The last and most heavily loaded pinion in a micro servo spins on a fixed, hardened 1.2 mm pin. From its lower end at 0, where it stands on the gear below, a brass wheel with a 2.2 mm bore occupies 0.1 to 1.5 mm and has to drive it with 94 N mm at stall. It drives a 31-tooth steel output wheel from 1.85 to 4.1 mm, at 6.0 mm centres: module 0.3, 20 degrees, shifted in by 0.5 module. The ceiling is at 4.7 mm, grease is the only lubricant, and we build 60,000 a year.

The centre distance leaves 9 teeth, 2 × 6.0 / 0.3 − 31. A 20-degree pinion that small needs a shift of about (17 − 9) / 17 = 0.47 module to avoid undercut, so I shift it out by 0.5, which also suits its wheel.

At stall its teeth push with up to 94 / 1.35 = 70 N, less friction, on a 2.25 mm wide wheel. That calls for hard flanks over a tough core: 16MnCr5, turned, hobbed and case-hardened.

The lower 1.5 mm is a plain spigot of 2.23 mm, 0.03 mm larger than the brass wheel's bore, with a slight taper at its foot to start the press. The wheel stops against the teeth. The spigot is just under the 2.25 mm root diameter, so the hob runs out over it freely.

The teeth are 3.0 mm long and cover the output wheel at both ends. A total length of 4.5 mm leaves 0.2 mm of end play. The 1.23 mm bore runs on the pin with 0.03 mm of play.

The model, in CadQuery:

```python
"""Pinion C."""

import math
import cadquery as cq

STAGE_1, STAGE_2, STAGE_3, STAGE_4 = (7, 30), (8, 32), (9, 31), (9, 31)
MODULE = 0.3
PRESSURE_ANGLE, SHIFT, BACKLASH = 20, 0.5, 0.015  # pinions are shifted out, wheels in
TOPPING = 0.09  # off a pinion's tip diameter, to leave a land
WELL_Z = -0.4
PIN_D = 1.2
RUN_FIT = 0.03
PRESS_FIT = 0.02
HEAVY_PRESS = 0.03
LEAD_IN = 0.3
BREAK = 0.1
SPIGOT_TAPER = 0.08
GEAR_A = dict(wheel=STAGE_1, pinion=STAGE_2, foot=WELL_Z, z=-0.3, width=0.8, top=2.0, bore=PIN_D + RUN_FIT, seat=2.0, press=PRESS_FIT)
GEAR_C = dict(wheel=STAGE_3, pinion=STAGE_4, foot=GEAR_A["top"], z=2.1, width=1.4, top=6.5, bore=PIN_D + RUN_FIT, seat=2.2, press=HEAVY_PRESS)


def tip_d(teeth, shift):
    return MODULE * (teeth + 2 + 2 * shift) - (TOPPING if shift > 0 else 0)


def polar(r, angle):
    return r * math.cos(math.radians(angle)), r * math.sin(math.radians(angle))


def gear_outline(plane, teeth, shift):
    """Involute spur teeth with round roots, the first of them on +x."""
    alpha = math.radians(PRESSURE_ANGLE)
    tip, base, root = tip_d(teeth, shift) / 2, MODULE * teeth / 2 * math.cos(alpha), MODULE * (teeth / 2 - 1.25 + shift)
    thickness = MODULE * (math.pi / 2 + 2 * shift * math.tan(alpha)) - BACKLASH

    def flank(r, middle, side):
        roll = math.acos(min(base / r, 1))
        half = thickness / (MODULE * teeth) + math.tan(alpha) - alpha - math.tan(roll) + roll
        return polar(r, middle + side * math.degrees(half))

    pitch = 360 / teeth
    radii = [base + (tip - base) * k / 4 for k in range(5)]
    outline = plane.moveTo(*flank(base, 0, -1))
    for middle in (k * pitch for k in range(teeth)):
        outline = (
            outline
            .spline([flank(r, middle, -1) for r in radii[1:]], includeCurrent=True)
            .threePointArc(polar(tip, middle), flank(tip, middle, 1))
            .spline([flank(r, middle, 1) for r in radii[-2::-1]], includeCurrent=True)
            .threePointArc(polar(root, middle + pitch / 2), flank(base, middle + pitch, -1))
        )
    return outline.close()


gear = GEAR_C

spigot, length = gear["z"] + gear["width"] - gear["foot"], gear["top"] - gear["foot"]
r = (gear["seat"] + gear["press"]) / 2
teeth = gear_outline(cq.Workplane("XY").workplane(offset=spigot), gear["pinion"][0], SHIFT).extrude(length - spigot)

result = (
    cq.Workplane("XZ")
    .polyline([(0, 0), (r - SPIGOT_TAPER, 0), (r, LEAD_IN), (r, spigot), (0, spigot)])
    .close()
    .revolve(360, (0, 0, 0), (0, 1, 0))
    .union(teeth)
    .faces("<Z")
    .workplane(origin=(0, 0, 0))
    .cskHole(gear["bore"], gear["bore"] + 2 * BREAK, 90)
)
```
